When the AC cover of a vehicle charging inlet is shut, five contact bores in the face of a round boss must stay free of spray (IP54). This seal rides in the cover and closes them. Datum: centre of the boss's face, z outward.

- Boss: 33.8 mm across, widening slightly with depth. The groove round it is 46 mm across at the face.
- Cover: a recess 38.6 mm across and 2.9 mm deep. Behind it is a 2.8 mm plate with three 4 mm holes at (13, 0) and (-6.5, ±11.3).
- The cover stops on the housing with the recess's edge at z = 0.
- It swings about an upright axis at x = -31.5, z = -4 mm.
- The whole cover must open with 5 to 30 N, so the seal may add little drag.
- It is replaceable without tools.
- Sun, rain, -30 to +50 °C.
- We need 20,000 a year.

Sealing on the flat face would need a closing force that the cover's catch would have to hold. This seal is therefore a cup that grips the boss's side, and its 2.9 mm floor only lies on the face.

- **Material:** EPDM withstands sun, ozone and rain and stays elastic at -30 °C. It is compression moulded.
- **Rib:** inside the cup a rib of 33.0 mm stretches over the 33.8 mm boss, 0.4 mm a side. The rest of the wall clears the boss by 0.2 mm, so only the rib drags.
- **Lip:** it reaches 5 mm down the boss and opens to 35.4 mm at its end, which guides it on as the cover swings shut.
- **Bead:** a 39.8 mm bead stiffens the lip outside. The mould parts there, so flash stays off the sealing rib.
- **Studs:** three 4 mm necks with 6 mm tapered heads hold the seal in the cover's holes without glue. A head alone is 1.4 mm long and the plate 2.8 mm thick, so fingers would find nothing to pull. Each head therefore has a tail 3.4 mm across and 15 mm long, which leaves 12 mm to grip in front of the plate. The tail may stay on or be snipped off.

CAD program (build123d, mm):

```python
"""AC cover seal. A cup over the AC boss: its floor lies on the face, its inner rib grips the boss."""

from build123d import *

PLAY = 0.2
FACE = 35  # mating face above the flange: depth of the SAE J1772 groove
AC_BOSS = 33.8
AC_COVER_TOP = 40.7
AC_SEAL_D, SEAL_DEPTH, SEAL_RIB = 38.4, 5, 0.4
STUD_D, STUD_HEAD, STUD_TAIL = 4, 6, 15  # the seals button through their covers, pulled by their tails
AC_STUDS = [(13, 0), (-6.5, 11.3), (-6.5, -11.3)]
AC_SEAL_T = 2.9


def turned(*points):
    """A solid of revolution about z from (radius, z) points."""
    with BuildPart() as piece:
        with BuildSketch(Plane.XZ):
            Polygon(*points, align=None)
        revolve(axis=Axis.Z)
    return piece.part


def seal_stud(start, end):
    """A neck through the cover, a head that spreads over it and a tail by which fingers pull the head through"""
    return turned((0, start), (STUD_D / 2, start), (STUD_D / 2, end), (STUD_HEAD / 2, end), (STUD_HEAD / 2, end + 0.4), (STUD_D / 2 - 0.3, end + 1.4),
                  (STUD_D / 2 - 0.3, end + 1.4 + STUD_TAIL), (0, end + 1.4 + STUD_TAIL))


inner, outer, lip = AC_BOSS / 2 + PLAY, AC_SEAL_D / 2, -SEAL_DEPTH
with BuildPart() as seal:
    add(turned((0, 0), (inner, 0), (inner, lip + 3), (AC_BOSS / 2 - SEAL_RIB, lip + 2.2), (AC_BOSS / 2 - SEAL_RIB, lip + 1.6), (inner + 0.6, lip),
               (outer - 0.2, lip), (outer + 0.7, lip + 1), (outer + 0.7, lip + 1.6), (outer, lip + 2.4), (outer, AC_SEAL_T), (0, AC_SEAL_T)))
    with Locations(*AC_STUDS):
        add(seal_stud(AC_SEAL_T, AC_COVER_TOP - FACE))

result = seal.part
```
